- Stops a pinion from being pushed out of a lathe chuck's rim, and keeps its bearing sleeve from turning.
- Measured from the pinion's axis, in one plane across it; sizes in mm.
- Pinion: journal 27.92 across, with a groove 3.3 wide and 23 across at its floor. The pinion turns; this part stands still.
- Sleeve: 28 inside, 36 outside, with a 3.3 wide slit through half its circumference.
- Body: the front half has a slot 3.3 wide and 42.6 across, open at the joint plane, which contains the pinion's axis. Both its mouths are flared there to 5.5 wide, beside the sleeve. The rear half has no slot.
- It is put on the pinion first, and must find the body's slot unseen as the halves close.
- Thrust: outward along the pinion, 1.4 kN from the key or, with the key out and the chuck at its top speed of 4,000 rpm, 2.3 kN from the pinion's own mass (0.18 kg, centred 74 mm from the chuck's axis). Greased.
- 9,000 a year.

Only the front half of the body has a slot, so the part can fill no more than half a turn: a flat half ring, slipped on sideways. It is 42 mm outside and 23.6 mm inside, 0.3 mm clear of the slot's and the groove's floors. Its ends stop 0.3 mm short of the joint plane, so it cannot hold the halves apart.

It overlaps the journal's shoulder by 2.2 mm over half a turn, about 85 mm². The greater thrust gives 2,300 / 85 = 27 MPa. If the body alone backs the ring, it bends across its crown, which is 9.2 mm wide. Half the thrust then bears on each side, about 8 mm from the ring's middle line, and the body pushes back about 16 mm from it. That gives 1,150 × (16 − 8) × 6 / (9.2 × 3.04²) = 650 MPa, about half the yield of C45 at 45 HRC. So strip of 3.04 mm is enough, and it leaves 0.26 mm of play in the 3.3 mm slots.

One thickness and a flat outline suit blanking in one stroke, which pays at 9,000 a year. C45 is hardened, to at least 45 HRC, for the bending and because the pinion's shoulder rubs on it. The four corners have 1.52 mm radii, which help its ends into the sleeve's slit and the pinion's groove, and tumbling takes off the burr. The ring enters the body's slot crown first, and there the flared mouths guide it.

The part in OpenSCAD (millimetres):

```openscad
// Half ring.

$fn = 96;

RING_D = 42;
RING_T = 3.04;
RING_PLAY = 0.3;
RING_GROOVE_D = 23;

eps = 0.01;

module blank() {
    difference() {
        circle(d = RING_D);
        circle(r = RING_GROOVE_D / 2 + RING_PLAY);
        translate([-RING_PLAY, -RING_D / 2 - eps])
            square([RING_D, RING_D + 2 * eps]);
    }
}

// Locks pinion and sleeve to the front body
module ring() {
    linear_extrude(height = RING_T, center = true)
        offset(r = RING_T / 2)
            offset(delta = -RING_T / 2)
                blank();
}

ring();
```
